This ring moves 5 mm along the 350 mm bore of a vacuum valve and clamps a flat gate of 192 mm radius with 13.5 kN, without bore pressure pushing it either way. Measured from the gate's face, it carries a 5.3 mm O-ring cord against the gate and a 3.53 mm one against a 362 mm body bore that runs from 19.2 to 31 mm, where it steps in to 350 mm; the roof over the ring lies at 17.5 mm and the side wall at 216 mm radius. Eight pins on a 201 mm radius have shoulders at 12 mm, 6 mm necks 3.3 mm long and 10 mm heads 2.7 mm thick; the ring must come off them by a 4° twist, with an M6 handle and an M4 ball plunger 6.5 mm long. Two hundred a year run at up to 120 °C without paint or trapped gas.

Both O-rings seal at 181 mm radius, one on the gate and one in the body bore, so bore pressure cancels.

The gate groove is a dovetail 4.1 mm deep. The 5.3 mm cord is squeezed 1.2 mm before metal meets metal, and the 4.4 mm mouth keeps it in during handling.

The flange is 12 mm thick and rises to 17 mm, 0.5 mm under the roof. The spigot is 25.3 mm high and rises to 30.3 mm, 0.7 mm below the step.

Eight keyholes have a 10.5 mm entry, a 6.5 mm slot and a 3 mm lip over the pin heads. The ball plunger's hole meets one of them 0.8° to the entry side of the pin, so the ball holds the head in place. 

Three 1.5 mm holes vent the dovetail and the handle's blind thread.

Bare 6061 suits the vacuum. The ring is turned from a blank, then the keyholes are milled.

The part in CadQuery (millimetres):

```python
"""Sealing ring."""

from math import cos, radians, sin
import cadquery as cq


def polar(r, angle, centre=(0, 0)):
    return (centre[0] + r * cos(radians(angle)), centre[1] + r * sin(radians(angle)))


def ring_of(r, count, start=0):
    return [polar(r, start + i * 360 / count) for i in range(count)]


BORE_R = 175
FACE_GROOVE = (6.8, 4.1)
RING_R = 213
RING_T = 12
RING_H = 25.3
SPIGOT_R = 181
GATE_SEAL_R = 181
SPIGOT_SEAL_Z = 21.5
PIN_R = 201
PIN_COUNT = 8
LIP = 3
TWIST = 4
HEAD_SLOT, NECK_SLOT, HANDLE_ANGLE, DETENT, DETENT_Z = 10.6, 6.5, 160, 179.2, 6.8
DETENT_L = 6.5
DETENT_SEAT = PIN_R + HEAD_SLOT / 2 + DETENT_L  # a flat on the rim, on which the ball plunger's head is tightened
GROOVE_VENTS, GROOVE_VENT, ENTRY_D = [*ring_of(GATE_SEAL_R + 3, 2, 20), polar(RING_R - 12, HANDLE_ANGLE)], (1.5, 8.2), 10.5
HANDLE_TAP = (6, 11)
HANDLE_TAP_DRILL = (5, 14)


def facing(r, angle, z):
    """A workplane at a point near the rim, looking in towards the axis."""
    return cq.Workplane(cq.Plane(origin=(*polar(r, angle), z), normal=(*polar(-1, angle), 0)))


def turned(profile):
    """A profile of (r, z) revolved about z."""
    return cq.Workplane("XZ").polyline(profile).close().revolve(360, (0, 0, 0), (0, 1, 0))


def dovetail():
    """The section of a groove that keeps a 5.3 cord and squeezes it by 22%; y runs into the metal."""
    half = [(1.75, 0), (4.4, 3.1), (4.4, FACE_GROOVE[1])]
    return half + [(-x, y) for x, y in half[::-1]]


RING_OUTSIDE = [(RING_R, 0), (RING_R, RING_T), (SPIGOT_R - 0.2, RING_T), (SPIGOT_R - 0.2, RING_H - 0.4), (SPIGOT_R - 0.6, RING_H)]
RING_INSIDE = [(BORE_R + 1, 0), (BORE_R, 1), (BORE_R, RING_H - 1), (BORE_R + 1, RING_H)]
SPIGOT_GROOVE = [
    (SPIGOT_R, SPIGOT_SEAL_Z - 2.3),
    (SPIGOT_R, SPIGOT_SEAL_Z + 2.3),
    (SPIGOT_R - 2.75, SPIGOT_SEAL_Z + 2.3),
    (SPIGOT_R - 2.75, SPIGOT_SEAL_Z - 2.3),
]


def keyhole(width, height):
    inner, outer = PIN_R - width / 2, PIN_R + width / 2
    return (
        cq.Workplane("XY")
        .moveTo(*polar(inner, -TWIST))
        .threePointArc(polar(inner, -TWIST / 2), (inner, 0))
        .threePointArc((PIN_R, width / 2), (outer, 0))
        .threePointArc(polar(outer, -TWIST / 2), polar(outer, -TWIST))
        .threePointArc(polar(width / 2, -TWIST - 90, polar(PIN_R, -TWIST)), polar(inner, -TWIST))
        .close()
        .extrude(height)
    )


ring = turned(RING_OUTSIDE + RING_INSIDE[::-1]).cut(turned(SPIGOT_GROOVE))

# the dovetail groove, with its mouth rounded
ring = ring.cut(turned([(GATE_SEAL_R + x, y) for x, y in dovetail()]))
ring = (
    ring.faces("<Z")
    .edges()
    .filter(lambda e: abs(e.radius() - GATE_SEAL_R) < 2)
    .fillet(0.4)
)

vents = (
    cq.Workplane("XY", origin=(0, 0, RING_T))
    .pushPoints(GROOVE_VENTS)
    .circle(GROOVE_VENT[0] / 2)
    .extrude(-GROOVE_VENT[1])
)
ring = ring.cut(vents)

slot = keyhole(HEAD_SLOT, RING_T - LIP).union(keyhole(NECK_SLOT, RING_T))
for i in range(PIN_COUNT):
    ring = ring.cut(slot.rotate((0, 0, 0), (0, 0, 1), i * 360 / PIN_COUNT))

entries = (
    cq.Workplane("XY")
    .pushPoints(ring_of(PIN_R, PIN_COUNT, -TWIST))
    .circle(ENTRY_D / 2)
    .extrude(RING_T)
)
ring = ring.cut(entries)

for d, depth in (HANDLE_TAP, HANDLE_TAP_DRILL):
    ring = ring.cut(facing(RING_R, HANDLE_ANGLE, RING_T / 2).circle(d / 2).extrude(depth))

ring = ring.cut(facing(RING_R, DETENT, DETENT_Z).circle(4 / 2).extrude(9))
ring = ring.cut(facing(DETENT_SEAT, DETENT, 0).rect(3 * RING_T, 3 * RING_T).extrude(-1))

result = ring
```
